Above the rear scanner's window in a forklift's bumper, the edge of a horizontal ledge needs a finished, stiff border. X is measured from the centre plane, y forward from the body's rear face, z from the floor.

- The ledge is 6 mm steel with its underside at z = 259.
- Its edge runs straight at y = −100 between corners at x = ±250, then turns forward by 12° on each side. The corners have a 600 mm radius.
- The bumper's 4 mm front sheet is open between x = −400 and +400; the border joins its ends there, flush outside.
- The scanner looks out between z 171 and 211. Keep at least 25 mm free above that.
- Light knocks from pallets and feet; indoor use.
- 120 a year; it never has to come off.

A strip standing down from the ledge turns its bare edge into an angle section, which resists knocks across the 800 mm opening. I make it from 4 mm S235, the same thickness as the adjoining sheet, so the outside runs through without a step.

It is 16 mm high, from z = 243 up to the ledge. That leaves 32 mm above the scanner's field.

The strip is laser cut and curved to the ledge's outline: a straight middle, two gentle 12° bends of 600 mm radius, and straight ends at x = ±400. It has no holes, because it is welded to the ledge along its top and to the front sheet at both ends.

The part in build123d (millimetres):

```python
"""Bumper lip."""

import math
from build123d import *

BULK_Y = 470
LEG_X = 557
BUMPER = [(-LEG_X, BULK_Y), (-LEG_X, -35, 150), (-250, -100, 600), (250, -100, 600), (LEG_X, -35, 150), (LEG_X, BULK_Y)]
BUMPER_TOP = 265
BUMPER_T = 6
FASCIA_T = 4
SLOT_X, SLOT_Z = 400, (140, 243)  # the rear scanner looks out through it
WAY = {"x": Vector(1, 0, 0), "y": Vector(0, 1, 0), "z": Vector(0, 0, 1)}


def plane(axis, at):
    """The sketch plane square to an axis. Its points are (y, z), (x, z) or (x, y)."""
    return {"x": Plane.YZ.offset(at), "y": Plane.XZ.offset(-at), "z": Plane.XY.offset(at)}[axis]


def outline(points):
    """A sketch through corners (u, v) or (u, v, radius)."""
    corners, runs = [Vector(*p[:2]) for p in points], []
    for k, (corner, point) in enumerate(zip(corners, points)):
        back, on = (corners[k - 1] - corner).normalized(), (corners[(k + 1) % len(points)] - corner).normalized()
        radius, half = point[2] if len(point) > 2 else 0, math.radians(back.get_angle(on)) / 2
        leg = radius / math.tan(half)
        runs.append([corner + back * leg, corner + (back + on).normalized() * (radius / math.sin(half) - radius), corner + on * leg] if radius else [corner])
    edges = []
    for run, after in zip(runs, runs[1:] + runs[:1]):
        edges += [Edge.make_three_point_arc(*run)] if len(run) > 1 else []
        edges += [Edge.make_line(run[-1], after[0])] if (after[0] - run[-1]).length > 1e-6 else []
    return Face(Wire(edges))


def beside(line, by):
    """The line that runs parallel to an open line, so far to its left."""
    out = []
    for k, point in enumerate(line):
        ways = [(Vector(*b[:2]) - Vector(*a[:2])).normalized() for a, b in zip(line[max(k - 1, 0):], line[max(k - 1, 0) + 1:k + 2])]
        left = [Vector(-w.Y, w.X) for w in ways]
        moved = Vector(*point[:2]) + (left[0] + left[-1]) * (by / (1 + left[0].dot(left[-1])))
        turn = math.copysign(1, ways[0].cross(ways[-1]).Z)
        out.append((moved.X, moved.Y, point[2] - turn * by if len(point) > 2 and point[2] else 0))
    return out


def bent(line, thickness):
    """The section of a bent sheet that has one face on the line and its metal to the left."""
    return [*line, *reversed(beside(line, thickness))]


def prism(axis, start, end, points, mode=Mode.ADD):
    extrude(plane(axis, start) * outline(points), end - start, dir=WAY[axis], mode=mode)


SLOT_Y = BUMPER[3][1] + (SLOT_X - BUMPER[3][0]) * (BUMPER[4][1] - BUMPER[3][1]) / (BUMPER[4][0] - BUMPER[3][0])
SLOT = [(-SLOT_X, SLOT_Y), *BUMPER[2:4], (SLOT_X, SLOT_Y)]

with BuildPart() as p:
    prism("z", SLOT_Z[1], BUMPER_TOP - BUMPER_T, bent(SLOT, FASCIA_T))

result = p.part
```
